- We need 120 window panes a year for the side walls of a clean-air cabinet in which a robot handles silicon wafers.
- The pane lies in a steel rebate 425 wide and 600 high, with 1 mm corner radii. Datum: the middle of the rebate at the wall's outer face.
- The seat lies 5.5 mm behind that face. It runs 20 mm inward all round, the inner 3 mm rounded off, and leaves a clear view of 385 x 560 mm.
- From outside the pane should look flush, with no screws or frame.
- It must not hold a static charge or splinter.
- A hand pushing with 50 N in the middle may bend it by 10 mm at most.
- Room air is 18 to 28 °C; cleaning is with diluted isopropanol.

Glass could splinter and ordinary plastic charges up, so the pane is antistatic polycarbonate. It is cut from flat sheet by a milling cutter, which needs no tool of its own.

Thickness follows from the rebate: 5 mm of sheet leaves 0.5 mm of the 5.5 mm depth for double-sided tape, and the face comes out flush. Taken as a plate resting on the edges of the 385 x 560 mm view, it bends about 4 mm under 50 N.

The outline is 422 x 597 mm, 1.5 mm smaller than the rebate on each side. Over 10 °C polycarbonate grows about 0.3 mm more than steel along the height, so the gap never closes; it mainly takes up the scatter of the welded rebate. About 15 mm of flat seat remains under each edge for the tape. The 3 mm corner radii clear the rebate's 1 mm corners.

The model, in build123d:

```python
"""Front pane. From the middle of the rebate x runs along the wall, y up and z outward; z = 0 lies 1.5 behind the wall's outer face.
The pane is drawn right on its seat, at z = -4; the 0.5 of tape, which is not drawn, brings its face flush."""

import math
from build123d import *

RIGHT = (1, 0, 0)
BACK = (0, 1, 0)
UP = (0, 0, 1)


def outline(corners):
    """A face through corners (u, v) or (u, v, radius)."""
    points, spans = [Vector(*c[:2]) for c in corners], []
    for k, (corner, p) in enumerate(zip(corners, points)):
        radius = corner[2] if len(corner) > 2 else 0
        a, b = (points[k - 1] - p).normalized(), (points[(k + 1) % len(points)] - p).normalized()
        if radius:
            half = math.acos(a.dot(b)) / 2
            leg, sag = radius / math.tan(half), radius / math.sin(half) - radius
            spans.append([p + a * leg, p + (a + b).normalized() * sag, p + b * leg])
        else:
            spans.append([p])
    edges = []
    for span, following in zip(spans, spans[1:] + spans[:1]):
        if len(span) == 3:
            edges.append(Edge.make_three_point_arc(*span))
        if (following[0] - span[-1]).length > 1e-6:
            edges.append(Edge.make_line(span[-1], following[0]))
    return Face(Wire(edges))


def rect(u0, u1, v0, v1, r=0):
    return [(u0, v0, r), (u1, v0, r), (u1, v1, r), (u0, v1, r)]


def slab(axis, corners, start, end, mode=Mode.ADD):
    """Extrudes an outline along an axis: corners are (y, z) for "x", (x, z) for "y" and (x, y) for "z"."""
    plane, way = {"x": (Plane.YZ, RIGHT), "y": (Plane.XZ, BACK), "z": (Plane.XY, UP)}[axis]
    face = outline(corners).moved(Pos(Vector(way) * min(start, end)) * plane.location)
    extrude(face, amount=abs(end - start), dir=way, mode=mode)


def block(x0, x1, y0, y1, z0, z1, r=0, axis="z", mode=Mode.ADD):
    """A block between six planes; its edges along the axis have the radius r."""
    u, v, w = {"x": ((y0, y1), (z0, z1), (x0, x1)), "y": ((x0, x1), (z0, z1), (y0, y1)), "z": ((x0, x1), (y0, y1), (z0, z1))}[axis]
    slab(axis, rect(*u, *v, r), *w, mode)


WINDOW_H = 600
WINDOW_WS = (425, 475)
PANE_T = 5
PANE_ROOM = 1.5
RING_T = 4
bay = 0

w, h = WINDOW_WS[bay] / 2 - PANE_ROOM, WINDOW_H / 2 - PANE_ROOM
with BuildPart() as pane:
    block(-w, w, -h, h, -RING_T, PANE_T - RING_T, 3)

result = pane.part
```
